A gas injector warms a precursor to 45 °C and feeds it through a needle into a vacuum chamber. This part holds the charge, at least 0.5 cm³, and slides 25 mm inward with the needle. Distances start at its inner end.

- Needle hub: male thread M8 x 1, 6 mm long, entering at 0. A 3 mm standpipe on it ends at 28 mm.
- Valve actuator: seats at 145 mm, tapped M6, 8 mm deep. It lifts a 3 mm stem 2 mm off the standpipe.
- Stem guide and seal: PEEK bush 4.52 x 6 mm, O-ring 3 x 1.
- Fixed body, with the part withdrawn: 14 mm bore from 55 to 82 mm, an O-ring at its inner end, then 20 mm bore.
- Return spring: 19 mm outside, 15.8 mm inside, pushing outward at 135 mm with up to 65 N.
- Heater: 3.1 x 90 mm; its lead, 5 mm high, leaves sideways at 139 mm.
- The precursor, an organic metal compound, must not corrode the part.
- 120 a year.

One piece has to be charge vessel, sliding rod and valve body. I turn it from 316 stainless, which resists such compounds, so there is no joint in the vessel's wall.

The rod is 13.96 mm, ground because the body's O-ring rubs along it for 25 mm. A bevel at the inner end leads it through that ring. A 19.9 mm head, 4 mm thick, takes the spring and runs in the 20 mm bore.

The charge room is 7 mm wide and reaches to 37 mm. About 0.7 cm³ fits round the standpipe below its mouth. Above lies a 4.5 mm seat for bush and O-ring, which squeezes the 1 mm cord to 0.75 mm. A gun-drilled 3.2 mm hole brings the stem down through the M6 spigot.

The heater's hole, 3.15 mm, runs 4.6 mm off the axis and stops 11 mm above the charge room. More than 11 mm deeper, it would break into the room, whose wall it overlaps by 0.5 mm. A milled step beside the valve's seat lets the lead out.

The model, in FreeCAD:

```python
"""Crucible. Its inner end, from which the brief measures, lies at z = 150; z runs outward."""

import FreeCAD as App
import Part
from FreeCAD import Vector

THREADS = {2: (0.4, 2.4, 3.8, 1.5), 2.5: (0.45, 2.9, 4.5, 2), 3: (0.5, 3.4, 5.5, 2.5), 4: (0.7, 4.5, 7, 3), 5: (0.8, 5.5, 8.5, 4),
           6: (1, 6.6, 10, 5), 8: (1.25, 9, 13, 6), 10: (1.5, 11, 16, 8), 12: (1.75, 13.5, 18, 10)}  # pitch, clearance hole, ISO 4762 head, key
SLIP = 0.04  # it comes off what is pushed into a bore
STEM_BUSH_L = 6
STEM_BUSH_D = 4.5
CRUCIBLE_D = 14
CRUCIBLE_Z = (150, 295)
CRUCIBLE_HEAD_D = 20
CRUCIBLE_HEAD_Z = (285, 289)
CHARGE_TOP = 187
GAS_STEM_D = 3
STEM_GLAND_L = 1.4
HEATER = Vector(-4.6, 0, CRUCIBLE_HEAD_Z[1])
HEATER_D = 3.1
HEATER_L = 90


def turned(points):
    """A profile (radius, height), revolved about the z axis."""
    corners = [Vector(x, 0, z) for x, z in points]
    face = Part.Face(Part.makePolygon(corners + corners[:1]))
    return face.revolve(Vector(0, 0, 0), Vector(0, 0, 1), 360)


def threaded_end(d, length):
    """The profile of a threaded spigot, from its tip to the relief at its shoulder on z = 0."""
    pitch = THREADS[d][0]
    root = d / 2 - 0.72 * pitch
    return [(0, length), (root, length), (d / 2, length - 0.72 * pitch), (d / 2, 2 * pitch), (root, 2 * pitch), (root, 0)]


(low, high), (under, over), r, head, hole = CRUCIBLE_Z, CRUCIBLE_HEAD_Z, (CRUCIBLE_D - SLIP) / 2, CRUCIBLE_HEAD_D / 2 - 0.05, GAS_STEM_D / 2 + 0.1
gland, roof = STEM_BUSH_D / 2, CHARGE_TOP + STEM_BUSH_L + STEM_GLAND_L
crucible = turned([(4, low), (r - 1, low), (r, low + 2), (r, under), (head, under), (head, over), (r, over), (r, high), *((max(x, hole), high + z) for x, z in threaded_end(6, 7)[::-1]),
                   (hole, roof), (gland, roof), (gland, CHARGE_TOP), (3.5, CHARGE_TOP), (3.5, low + 8), (4, low + 8)])  # M8 x 1, M6
crucible = crucible.cut(Part.makeBox(r - 2, 2 * r + 2, high - over, Vector(-r - 1, -r - 1, over)))
crucible = crucible.cut(Part.makeCylinder((HEATER_D + 0.05) / 2, HEATER_L + 1, HEATER - Vector(0, 0, HEATER_L + 1)))

result = crucible.removeSplitter()
Part.show(result)
```
